The thumb side of a toy robot's hand completes a round palm, 12.6 mm across and 5.1 mm long, and the split wrist peg above it. Its partner meets it on a plane through the hand's axis and has, 2.55 mm below the wrist face, a central hole 1.9 mm across and two pilots of 1.1 mm, 4.1 mm deep and 3.3 mm either side, for 1.4 × 5 mm screws; its middle finger ends 4.9 mm off the axis and 15.9 mm down, and its half of the peg is 4 mm across with a 6.4 mm head from 1.45 to 2.55 mm above the wrist. The hand rolls in a 4.2 mm bore, should hold a paper note, must stand a 90 N pull, and is needed 100,000 times a year.

Both halves of the peg run in the same bore, so this one is moulded in acetal as well and repeats the peg's profile exactly. A 90 N pull along the hand's axis puts 90 / 12.6 = 7 MPa on the whole 4 mm neck. The thumb is weaker: it is 2.5 mm thick where it leaves the palm, and a pull in line with the elbow passes about 2 mm off its middle and would bend it for good; whether it stays on is to be tested.

The single thumb stands straight opposite the middle finger. Its tip is also 4.9 mm off the axis, which leaves about 7 mm between the two tips; a note leans between them rather than being clamped, since the fingers are rigid.

The screws go in from this side. Their heads sit in 3 mm wells with 1.4 mm of plastic beneath, so 3.6 mm of thread reaches the pilots, which are 4.1 mm deep and leave room for the tip. The wells lie to either side of the thumb, where a driver has free access. A central pin, 1.8 mm across and 1.5 mm long, lines the halves up before the screws bite.

The model, in CadQuery:

```python
"""Hand thumb. Y runs up the hand's axis from the wrist face; the halves meet at Z = 0, and the thumb is on the -Z side."""

from math import radians, tan
import cadquery as cq

DRAFT = 1.5
HAND_SCREW = (1.4, 5, 1.1, 1.6, 3)  # into acetal
CUFF_WALL = 1.3
WRIST_D, WRIST_HEAD_D, WRIST_HEAD_T = 4, 6.4, 1.1  # headed peg
WRIST_TOP = CUFF_WALL + 0.15 + WRIST_HEAD_T  # of the peg, over the wrist
PALM_D, PALM_L = 12.6, 5.1
HAND_SCREW_X = 3.3
HAND_SCREW_FLOOR, HAND_PIN_D = 1.4, 1.8
HAND_SCREWS = [(HAND_SCREW_X, -PALM_L / 2), (-HAND_SCREW_X, -PALM_L / 2)]
FINGER = [(4.7, -4.2), (5.8, -9.4), (4.9, -15.9)]  # root, knuckle and tip: radius, Y
FINGER_D = 3.2
FINGER_TIP = 3


def slope(angle):
    return tan(radians(angle))


def pin(x, y, d, start, end, draft=DRAFT):
    """A round along Z, d across at start; it narrows toward end by the draft, or widens if that is negative."""
    length = abs(end - start)
    tip = d / 2 - length * slope(draft)
    return cq.Workplane(obj=cq.Solid.makeCone(d / 2, tip, length, cq.Vector(x, y, start), cq.Vector(0, 0, end - start)))


def lathe(points, origin, axis):
    """A turned piece; the points are radius and distance from the origin along the axis, which is square to X."""
    plane = cq.Plane(origin, xDir=(1, 0, 0), normal=cq.Vector(1, 0, 0).cross(axis))
    return cq.Workplane(plane).polyline(points).close().revolve(360, (0, 0, 0), (0, 1, 0))


def finger():
    """A finger in one piece: three lengths, and a barrel on its knuckle."""
    root, knuckle, tip = [cq.Vector(0, y, -r) for r, y in FINGER]
    r, first, second = FINGER_D / 2, (knuckle - root).Length, (tip - knuckle).Length - FINGER_TIP
    end = (
        cq.Workplane(cq.Plane(knuckle, xDir=(1, 0, 0), normal=tip - knuckle))
        .workplane(offset=second - 0.2)
        .circle((FINGER_D - 0.5) / 2)
        .extrude(FINGER_TIP + 0.2)
        .faces("<Y")
        .edges()
        .fillet(1.1)
    )
    digit = lathe(
        [(0, 0), (r - 0.4, 0), (r - 0.3, 2.2), (r, 2.5), (r, first), (r - 0.3, first + 0.3), (0, first + 0.3)],
        root, knuckle - root,
    )
    digit = digit.union(lathe(
        [(0, -0.6), (r - 0.3, -0.6), (r - 0.05, 0.5), (r - 0.1, second - 0.1), (r - 0.35, second + 0.1), (0, second + 0.1)],
        knuckle, tip - knuckle,
    ))
    digit = digit.union(end)
    return digit.union(lathe(
        [(0, -1.3), (0.85, -1.25), (1.15, -0.95), (1.15, 0.95), (0.85, 1.25), (0, 1.3)],
        knuckle + cq.Vector(0, 0, -1.2), cq.Vector(0, 1, 0),
    ))


# Half of the round palm and of its headed wrist peg
r, peg, head = PALM_D / 2, WRIST_D / 2, WRIST_HEAD_D / 2
under = WRIST_TOP - WRIST_HEAD_T
hand = (
    cq.Workplane("ZY")
    .polyline([(0, 0.2 - PALM_L), (r - 0.3, -PALM_L), (r, 0.3 - PALM_L), (r, -0.2), (peg, -0.05), (peg, under), (head, under + 0.05),
               (head, WRIST_TOP - 0.25), (head - 0.2, WRIST_TOP - 0.1), (0, WRIST_TOP)])
    .close()
    .revolve(360, (0, 0, 0), (0, 1, 0))
    .cut(cq.Workplane("XY").box(30, 30, 30, centered=(True, True, False)))
)

hand = hand.union(finger())
hand = hand.union(pin(0, -PALM_L / 2, HAND_PIN_D, 0, 1.5, 3))

# Recesses for the screws' heads, and their clearance holes
for x, y in HAND_SCREWS:
    hand = hand.cut(pin(x, y, HAND_SCREW[4], -HAND_SCREW_FLOOR, -30, -DRAFT))
hand = hand.cut(
    cq.Workplane("XY", origin=(0, 0, -HAND_SCREW_FLOOR - 1))
    .pushPoints(HAND_SCREWS)
    .circle(HAND_SCREW[3] / 2)
    .extrude(HAND_SCREW_FLOOR + 2)
)

result = hand
```
